Background: the smaller joints of a robot arm turn on a crossed roller bearing. Its outer ring sits in the output housing, and this part keeps it there.

Requirements, with heights from the housing's face toward the joint's seam:
- Bearing outer ring: 58 mm inside, 66 mm outside, standing 1 mm proud of the face. The clamping force must go into it alone.
- Four M2.5 screws come through the housing on radius 35.6 mm, at 22.5 degrees and every 90 from there. They reach 5 mm past the face.
- Inside, the fixed gear housing fills a diameter of 59 mm. Outside, a sleeve leaves a bore of 78.1 mm. The seam to the fixed side lies at 7 mm.
- The ring turns with the output.
- Tilting moment on the bearing: about 25 N m.
- 300 a year.

To press on the bearing alone, the ring must never reach the housing. I give it a shallow rim, 0.8 mm deep, that slips over the proud edge of the bearing with 0.02 mm all round. It centres the ring and stops 0.2 mm short of the housing's face.

The bore is 61 mm. It covers 2.5 mm of the outer ring's width and runs 1 mm clear of the gear housing. Outside, 77 mm stays 0.55 mm inside the sleeve. The ring ends at 6.5 mm, half a millimetre before the seam.

The screws leave no room for nuts, so the ring is threaded through. They engage for 4.8 mm. Under 25 N m, the most loaded screw sees about 2 × 25 / (4 × 0.0356) = 350 N, which its preload must exceed. For that I choose 7075-T6 aluminium, whose threads are stronger than those of softer grades. The part is turned, drilled and tapped.

CAD program (FreeCAD, mm):

```python
"""Clamp ring small. z = 0 is the joint's seam; the housing's face lies at z = -7."""

import math
import FreeCAD as App
import Part
from FreeCAD import Vector

RING_FROM = 7
PILOT = 0.02                         # the rim's play round the bearing, on the radius
CLAMP_GAP = 0.2
BEARING_TO = -6
CLAMP_TO = -0.5

# The small drive's sizes (radii, unless named otherwise). Bolt circles are (radius, count, thread, length, first angle).
roller = (25, 33)
clamp = 38.5
clamp_bolts = (35.6, 4, 2.5, 16, 22.5)


def circle_of(bolts):
    radius, count, *_, first = bolts
    return [(radius * math.cos(a), radius * math.sin(a)) for a in (math.radians(first + 360 * k / count) for k in range(count))]


def lathe(points):
    """Revolves a (radius, z) outline about the z axis."""
    outline = [Vector(r, 0, z) for r, z in points]
    face = Part.Face(Part.makePolygon(outline + outline[:1]))
    return face.revolve(Vector(0, 0, 0), Vector(0, 0, 1), 360)


def through(shape, points, diameter, start, end):
    return shape.cut([Part.makeCylinder(diameter / 2, end - start, Vector(x, y, start)) for x, y in points])


CLAMP_FROM = CLAMP_GAP - RING_FROM


def clamp_ring_outline():
    bore, seat = roller[0] + 5.5, roller[1]
    return [(seat + PILOT, CLAMP_FROM), (clamp, CLAMP_FROM), (clamp, CLAMP_TO - 0.4), (clamp - 0.4, CLAMP_TO), (bore + 0.8, CLAMP_TO),
            (bore, CLAMP_TO - 0.8), (bore, BEARING_TO), (seat + PILOT, BEARING_TO)]


ring = lathe(clamp_ring_outline())
ring = through(ring, circle_of(clamp_bolts), clamp_bolts[2], -RING_FROM, CLAMP_TO)

result = ring
Part.show(result)
```
